All mains sockets of a 1U rack unit sit in this wall, which closes a steel body whose floor top is at z 1.21 mm, lid underside at z 42.49 and side walls 429.6 apart inside. Measured from the middle of the width and the body's underside, all at z 21.85: three snap-in outlet blocks need 96.4 × 32.4 mm openings at x 50.75, −50.75 and −152.25, two inlets 27.5 × 20 at x 140 and 181.5, and their catches take sheet up to 1.5 thick. A cord shelf, loaded with 20 N of cords and a 50 N tug, bolts on with M4 at x ±206, z 11.85 and 31.85. M3 screws arrive 6 mm ahead of the outer face: from the lid at x 204, 25.5 and −204, from the floor at x 0 and ±150, and through each side at mid height. The wall needs its own earth wire inside and an M4 earth point outside at x 109.5; 4,000 a year, indoors.

Five large openings leave only 5.1 mm of sheet between neighbouring outlet blocks, so the wall needs folded edges. I make it a channel: lips 12 mm deep run forward along top and bottom, and a 10.5 mm tab closes each end. These also take the M3 screws, in tapped collars that give 2.3 mm of thread.

The material is 1.21 mm galvanised steel, which the sockets' catches accept with its coat on. It is punched on a turret, folded and powder coated. The earth points stay masked, with zinc on them.

The panel is 0.25 mm short of the side wall at each end, so it slides in. Five holes of 5.4 mm take M4 clinch nuts: four for the shelf and one for the outside earth. The inside earth stud goes at x 206, between the shelf's two nuts, the free place beside the inlets.

The shelf's two nuts beside the last outlet opening sit at x −207.4, not at the brief's −206. The opening's edge is at x −200.45, which at −206 would be 5.55 mm from their centres, and an M4 clinch nut needs 6.9, or the edge bulges and the nut holds less. At −207.4 they have 6.95, and their bodies still end 1 mm short of the end tab's bend. I ask the shelf's designer to move the two holes that meet them out by 1.4 mm, to x −207.4; the pair at x 206 stays.

The part in FreeCAD (millimetres):

```python
"""Rear panel. A channel with a tab at each end; it stands on the floor between the side walls."""

import FreeCAD as App
import Part
from FreeCAD import Vector

W, D, H = 432, 236, 43.7
T, R = 1.21, 1
BEND = R + T
MID, WALL_H = H / 2, H - T
LIP = 12
RELIEF = 2.8  # each bend ends so far from a corner
SCREW_IN = 6
CORNER_X, MIDDLE_X = 204, 25.5
FRONT_SCREWS = [(x, SCREW_IN) for x in (-CORNER_X, -MIDDLE_X, CORNER_X)]
REAR_SCREWS = [(-x, D - y) for x, y in FRONT_SCREWS]
COLLAR_H = 1.1  # collars tapped M3, with the sheet as long as a nut
EAR_ROWS = (MID - 10, MID + 10)
BLOCK_PITCH = 101.5
BLOCK_X = [(0.5 - i) * BLOCK_PITCH for i in range(3)]
INLET_X = (181.5, 140)
BLOCK_CUT = (96.4, 32.4)
INLET_CUT = (27.5, 20)
EARTH_X, TRAY_SCREW_X = 109.5, 206
END_TAB, END_SCREW_Y, PANEL_PLAY = 10.5, 230, 0.25
FLOOR_SCREWS = [(x, D - SCREW_IN) for x in (-150, 0, 150)]
OUTLET_SIDE_X = -207.4  # further out, as a clinch nut needs 6.9 from its centre to the outlet opening
TRAY_SCREWS = [(x, z) for x in (OUTLET_SIDE_X, TRAY_SCREW_X) for z in EAR_ROWS]
CLINCH_D = 5.4
REAR_NUTS = TRAY_SCREWS + [(EARTH_X, MID)]
PANEL_STUD = (TRAY_SCREW_X, MID)
STUD_D = 4


def rounded(width, front, back, length, radius):
    """A block from y = front to y = back, with its two upright back edges rounded."""
    box = Part.makeBox(width, back - front, length, Vector(-width / 2, front, -length / 2))
    edges = [
        e for e in box.Edges
        if abs(e.CenterOfMass.y - back) < 1e-6 and abs(e.CenterOfMass.z) < 1e-6
    ]
    return box.makeFillet(radius, edges)


def bent(width, leg, length):
    """A sheet bent to a U, with its back at y = D, extending evenly to both sides of the XY plane."""
    outer = rounded(width, D - leg, D, length, BEND)
    inner = rounded(width - 2 * T, D - leg, D - T, length, R)
    return outer.cut(inner)


def collar(body, point, inward, d):
    """Add a tapped collar on the inside of a sheet whose outer face holds the given point."""
    boss = Part.makeCylinder((d + T) / 2, T + COLLAR_H, point, inward)
    bore = Part.makeCylinder(d / 2, T + COLLAR_H, point, inward)
    return body.fuse(boss).cut(bore)


half = W / 2 - T - PANEL_PLAY
channel = bent(WALL_H - T, LIP, 2 * (half - RELIEF))
channel = channel.rotated(Vector(0, 0, 0), Vector(0, 1, 0), 90).translated(Vector(0, 0, MID))
tabs = bent(2 * half, END_TAB, WALL_H - T - 2 * RELIEF).translated(Vector(0, 0, MID))

openings = []
for xs, (width, height) in ((BLOCK_X, BLOCK_CUT), (INLET_X, INLET_CUT)):
    for x in xs:
        corner = Vector(x - width / 2, D - T, MID - height / 2)
        openings.append(Part.makeBox(width, T, height, corner))
for points, d in ((REAR_NUTS, CLINCH_D), ([PANEL_STUD], STUD_D)):
    for x, z in points:
        openings.append(Part.makeCylinder(d / 2, T, Vector(x, D - T, z), Vector(0, 1, 0)))
panel = channel.fuse(tabs).removeSplitter().cut(openings)

places = [(Vector(x, y, WALL_H), Vector(0, 0, -1)) for x, y in REAR_SCREWS]
places += [(Vector(x, y, T), Vector(0, 0, 1)) for x, y in FLOOR_SCREWS]
places += [(Vector(s * half, END_SCREW_Y, MID), Vector(-s, 0, 0)) for s in (-1, 1)]
for point, inward in places:
    panel = collar(panel, point, inward, 3)

result = panel.removeSplitter()
Part.show(result)
```
